A toy quadcopter's cell travels in a closed box that children handle. Design the box's lower part. Datum (mm): floor under the craft's middle, nose −y, z up.
- Bay: floor z 26.8, 28.2 wide, front stop y −23.6. A catch hooks behind the box at y 29.5, 15 wide and 0.8 high.
- Lid: underside z 36.4, joined for good. A tongue on it reaches down to z 32.65 over the socket's neck.
- Pouch cell: 25 × 42 × 7.5, may swell by 1 in thickness. Two 1.3 leads leave its front face at x ±10.3, z 33.5.
- Foam cushions 2 thick at both cell ends, to be squeezed to 1.5.
- Socket: 7 wide, 4 high, 5 long, mating face y −23.4, centre z 30.5. Shoulders 8.6 wide start 1.2 behind that face. It needs 0.15 of float and takes the plug's push.

In a crash the cell pushes forward or back with 7 N. Make 100,000 a year.

A tray-shaped ABS moulding suits this: two mould halves, and ABS welds well to a lid of the same plastic by ultrasound. A flat rim would melt late and unevenly across its whole 1.1 mm. So the program draws the case as moulded: the rim lies 0.1 mm below the lid's final place, at z 36.3, and carries along its middle a ridge 0.5 mm wide at its foot and 0.3 mm high, which melts to make the weld. The ridge stops at the socket's notch.

- **Outside:** 28 mm wide at the rim and 52.9 mm long, tapering downward by 1°, so it slides into the bay freely. The bottom edge is bevelled, except for a square heel 16 mm wide where the catch hooks.
- **Cell room:** 25.5 mm wide at the floor and 8.6 mm high under the welded lid, which leaves 1.1 mm for swelling. The floor is 1 mm, the walls 1.1 mm.
- **Crash:** a bulkhead backs the front cushion and the rear wall the other. The inside corners at the floor and the bulkhead have 0.5 mm fillets.
- **Socket:** a notch 7.3 mm wide at its seat in the front wall holds the neck with its float. The shoulders stand behind the wall, so the socket cannot pull out, and two ribs behind it take the plug's push. Lengthwise the socket is tightest at its foot: there the sloping wall and ribs stand 3.98 mm apart, and it measures 3.8 mm from its shoulders to its rear end, which leaves 0.18 mm of float. With the ribs 0.15 mm further forward only 0.03 mm would be left, and a moulding 0.05 mm off would clamp it.
- **Leads:** two slots in the bulkhead, 3.5 mm wide, let them through.

CAD program (CadQuery, mm):

```python
"""Battery case."""

from math import radians, tan
import cadquery as cq

WALL = 1.1
CORNER_R = 0.5  # inside corners, which take the cell's weight in a crash
DRAFT = 1
SHUT_DRAFT = 3  # edges of slits and notches, where the mould's halves shut on each other
BURIED = 0.5  # how far ribs and bosses reach into the wall that carries them
ROOT_Z = 25.8
TRAY_Z = ROOT_Z
TRAY_T = 1
TRAY_DRAFT = 0.6
BAY_Z, BAY_FRONT = TRAY_Z + TRAY_T, -23.6
LATCH_W = 16
CASE_WALL, CASE_FLOOR, LID_T, CASE_HALF, CASE_END, DECK_Z = WALL, 1, 0.9, 14, 29.5, 37.3
CASE_FRONT, LID_Z = BAY_FRONT + 0.2, DECK_Z - LID_T
DIRECTOR_W, DIRECTOR_H, DIRECTOR_TIP = 0.5, 0.3, 0.1  # the energy director on the rim: width at its foot, height, width at its tip
WELD_T = 0.1  # the layer that it melts to
CELL_L = 42
CELL_T = 7.5
PAD_ROOM = 1.5
CELL_Z, CELL_END = BAY_Z + CASE_FLOOR, CASE_END - CASE_WALL - PAD_ROOM - 0.1
CELL_FRONT = CELL_END - CELL_L
BULKHEAD_Y = CELL_FRONT - PAD_ROOM  # its rear face
CELL_LEAD_Z = 33.5
CELL_LEAD_SLOT = (8, 11.5)
POWER_W = 7
POWER_H = 4
POWER_L = 5
POWER_Z, POWER_PLAY = 30.5, 0.15  # the socket floats by this to meet the pins

CASE_PLAN = (-CASE_HALF, CASE_HALF, CASE_FRONT, CASE_END, 1.8)  # x, x, y, y, corner radius
SEAT_Z = POWER_Z - POWER_H / 2 - POWER_PLAY


def block(x0, x1, y0, y1, z0, z1):
    return cq.Workplane("XY", origin=(x0, y0, z0)).box(x1 - x0, y1 - y0, z1 - z0, centered=False)


def oblong(plan, inset, z):
    """The outline of a plan (x0, x1, y0, y1 and perhaps a corner radius) less the inset, at height z."""
    x0, x1, y0, y1, *radius = plan
    centre = ((x0 + x1) / 2, (y0 + y1) / 2, z)
    wire = cq.Workplane("XY", origin=centre).rect(x1 - x0 - 2 * inset, y1 - y0 - 2 * inset).val()
    return wire.fillet2D(radius[0] - inset, wire.Vertices()) if radius else wire


def drafted(plan, z0, z1, inset=0, draft=DRAFT, at=None):
    """A prism from z0 to z1 that narrows toward z1. At height `at` (or z0) it is the plan less the inset."""
    rate, at = tan(radians(draft)) * (1 if z1 > z0 else -1), z0 if at is None else at
    wires = [oblong(plan, inset + rate * (z - at), z) for z in (z0, z1)]
    return cq.Workplane(obj=cq.Solid.makeLoft(wires, True))


def socket_notch():
    """In the case's front wall, for the neck of the battery's socket."""
    half = POWER_W / 2 + POWER_PLAY
    return drafted((-half, half, CASE_FRONT - 2, CASE_FRONT + 3), LID_Z + 1, SEAT_Z, draft=SHUT_DRAFT, at=SEAT_Z)


def make_battery_case():
    """As welded, with its energy director melted down."""
    socket_end, inner, top = CASE_FRONT + POWER_L, CASE_HALF - CASE_WALL / 2 - 0.1, CELL_Z + CELL_T + 0.3
    bulkhead = drafted(
        (-inner, inner, BULKHEAD_Y - CASE_WALL, BULKHEAD_Y), CELL_Z - BURIED, top, draft=TRAY_DRAFT, at=CELL_LEAD_Z
    )
    slot = drafted((*CELL_LEAD_SLOT, socket_end - 1, CELL_FRONT), LID_Z, CELL_LEAD_Z - 2)

    body = drafted(CASE_PLAN, LID_Z, BAY_Z)
    heel = body.intersect(block(-LATCH_W / 2, LATCH_W / 2, CASE_END - 1, CASE_END + 1, BAY_Z, CELL_Z))
    case = (
        body.faces("<Z").edges().chamfer(0.4)
        .union(heel)  # a square heel for the barb
        .cut(drafted(CASE_PLAN, LID_Z + 1, CELL_Z, CASE_WALL, at=LID_Z))
        .union(bulkhead)  # takes the cell's front cushion
    )

    # the hollow edges round the floor, and those where the bulkhead meets the side walls
    floor_edges = cq.selectors.BoxSelector(
        (-CASE_HALF + 1, CASE_FRONT + 0.9, CELL_Z - 0.01), (CASE_HALF - 1, CASE_END - 1, CELL_Z + 0.01)
    )
    bulkhead_edges = cq.selectors.BoxSelector(
        (-CASE_HALF + 1, BULKHEAD_Y - CASE_WALL - 0.4, CELL_Z + 1), (CASE_HALF - 1, BULKHEAD_Y + 0.4, top - 1)
    )
    case = case.edges(floor_edges + bulkhead_edges).fillet(CORNER_R)

    case = case.cut(socket_notch()).cut(slot).cut(slot.mirror("YZ"))
    case = case.union(
        drafted((-POWER_W / 2, POWER_W / 2, socket_end - 2, socket_end - 1), CELL_Z - BURIED, SEAT_Z, at=SEAT_Z)
    )
    # ribs behind the socket, which floats lengthwise too; 0.1 makes up for the draft of wall and ribs
    rib = drafted(
        (
            POWER_W / 2 - CASE_WALL - 0.1,
            POWER_W / 2 - 0.1,
            socket_end + 0.1 + POWER_PLAY,
            BULKHEAD_Y - CASE_WALL / 2,
        ),
        CELL_Z - BURIED,
        POWER_Z + POWER_H / 2,
        at=POWER_Z,
    )
    return case.union(rib).union(rib.mirror("YZ"))


def case_as_moulded():
    """Before the weld: an energy director runs round the middle of the rim, and stops at the socket's notch."""
    rim = LID_Z - WELD_T
    over_rim = block(-CASE_HALF - 1, CASE_HALF + 1, CASE_FRONT - 1, CASE_END + 1, rim, LID_Z + 1)
    stations = ((DIRECTOR_W, rim), (DIRECTOR_TIP, rim + DIRECTOR_H))

    def flank(way):
        wires = [oblong(CASE_PLAN, CASE_WALL / 2 - way * wide / 2, z) for wide, z in stations]
        return cq.Workplane(obj=cq.Solid.makeLoft(wires, True))

    director = flank(1).cut(flank(-1)).cut(socket_notch())
    return make_battery_case().cut(over_rim).union(director)


result = case_as_moulded()
```
